Both ends of a grapple's cylinder turn on 30 mm pins. This is the part that is joined to the piston rod, 40 mm across, or to the cylinder's base, with a neck of 52 mm. The base is itself welded to the barrel, and on the rod's eye a guard, 30 mm across, is welded to the flat round the nipple.

- It holds two pressed bushes, 40 mm outside and 24 mm long in their seat, each with a 6 mm flange outside it.
- The room between the fixed bosses beside it is 78 mm.
- It carries a grease nipple, M8 x 1 to DIN 71412 with 5.5 mm of thread, at right angles to the cylinder, feeding the space between the bushes.
- The cylinder pushes with 78 kN and pulls with 47 kN.
- The bushes must be square to the cylinder's axis after all joining is done.
- Eight a grapple, 1,200 a year.

Joining a ring to a rod pulls it out of true, so the order of work matters most. I turn the ring from S355 and weld it on. Only when every other weld on the rod or barrel is done too, the base's seam and the nipple's guard among them, do I bore it to 40 mm for the bushes, square to the rod or barrel.

At 64 mm long, plus two 6 mm flanges, it fills 76 of the 78 mm and leaves 1 mm on each side. The bushes take 24 mm at each end, so a 16 mm grease space stays between them.

The outside is 60 mm, a wall of 10 mm. A flat, 27 mm from the centre, gives the nipple a square seat. The wall under it is 7 mm, enough for the 5.5 mm thread. This is also the weakest place: under pull, half of 47 kN crosses 7 x 56 mm beside the nipple's hole, about 60 MPa.

CAD program (FreeCAD, mm):

```python
"""Eye. The nipple stands on a flat, and greases the gap between the two bushes."""

import FreeCAD as App
import Part
from FreeCAD import Vector

LEAD = 1
NIPPLE_D = 8
EYE_D = 60
EYE_WIDTH = 64
EYE_BUSH_D = 40
EYE_FLAT = 27


def lathe_section(*points):
    """Half section (diameter, z) of a round piece."""
    corners = [Vector(d / 2, 0, z) for d, z in points]
    return Part.Face(Part.makePolygon(corners + corners[:1]))


def led_bore(d, bottom, top, lead=LEAD):
    """Section points of a through bore with a lead-in at each end, from the top down."""
    return [(d + 2 * lead, top), (d, top - lead), (d, bottom + lead), (d + 2 * lead, bottom)]


def drilling(start, end, d):
    """A straight hole from one point to another."""
    way = Vector(*end) - Vector(*start)
    return Part.makeCylinder(d / 2, way.Length, Vector(*start), way)


def revolved(section):
    return lathe_section(*section[0], *section[1]).revolve(Vector(0, 0, 0), Vector(0, 0, 1), 360)


def eye_section():
    half = EYE_WIDTH / 2
    return [(EYE_D - 2 * LEAD, -half), (EYE_D, LEAD - half), (EYE_D, half - LEAD), (EYE_D - 2 * LEAD, half)], led_bore(EYE_BUSH_D, -half, half)


eye = revolved(eye_section())
flat = Part.makeBox(EYE_D, EYE_D, 2 * EYE_WIDTH, Vector(-EYE_D / 2, EYE_FLAT, -EYE_WIDTH))
eye = eye.cut([flat, drilling((0, 0, 0), (0, EYE_D, 0), NIPPLE_D)])

result = eye.removeSplitter()
Part.show(result)
```
